The 12 mm deck of a 20 t cart spans between cross members and needs ribs under it, 179 mm apart. Design the rib for the short bays.

Datum: underside of the deck, at mid-bay.
- The cross members' webs are 645 mm apart.
- They are folded channels. In some bays the upper flange points into the bay at one end, in others at both. It reaches 80 mm in, is 10 mm thick and has an inside radius of 12 mm.
- Load: 20 t on 400 x 400 mm, so that two ribs may have to carry 98 kN each over 400 mm.
- One part for all these bays, which can't be fitted the wrong way round.
- 1,440 a year.

98 kN over 400 mm in a 645 mm span gives 10.9 kN m. A rib 10 x 150 mm with its 179 mm strip of deck has 70 cm³, so the stress at mid-bay is 155 MPa. S235 carries that.

Both ends are coped 90 mm long and 24 mm deep, to pass under a flange: 10 mm for the flange, 12 for its radius and 2 to spare. The lower 126 mm runs on to the cross member's web. This is the weakest place, for without the deck it has only 26.5 cm³. With the load's edge 34 mm from the web and the rib's ends taken as hinged, the moment at the inner end of the cope is 62.5 kN x 90 mm less 13.7 kN x 28 mm, or 5.24 kN m, so the stress is 198 MPa. S235 yields at 235 MPa and carries that too, but with only 19% to spare. Laser cutting gives the copes and their 5 mm inner corners.

The rib is symmetrical, so one part fits every bay either way round. The price is paid at ends without a flange, where 90 mm of deck has no rib under it and bridges the gap alone.

CAD program (CadQuery, mm):

```python
"""Stiffener."""

import cadquery as cq

CROSS_W = 90
CROSS_T = 10
CROSS_R = 12
STIFFENER_L = 645
STIFFENER_H = 150
STIFFENER_T = 10


def coped_end(end, height):
    """From the lower edge up: it reaches under a cross member's flange to the web."""
    cope, drop = end - CROSS_W, CROSS_T + CROSS_R + 2
    return [(end, -height), (end, -drop), (cope, -drop), (cope, 0)]


right = coped_end(STIFFENER_L / 2, STIFFENER_H)
x, y = right[2]  # inner corner of the cope
rib = (
    cq.Workplane("XY")
    .polyline(right + [(-px, py) for px, py in reversed(right)])
    .close()
    .extrude(STIFFENER_T)
    .edges("|Z")
    .edges(cq.selectors.BoxSelector((-x - 1, y - 1, 0), (x + 1, y + 1, STIFFENER_T)))
    .fillet(5)
)

result = rib
```
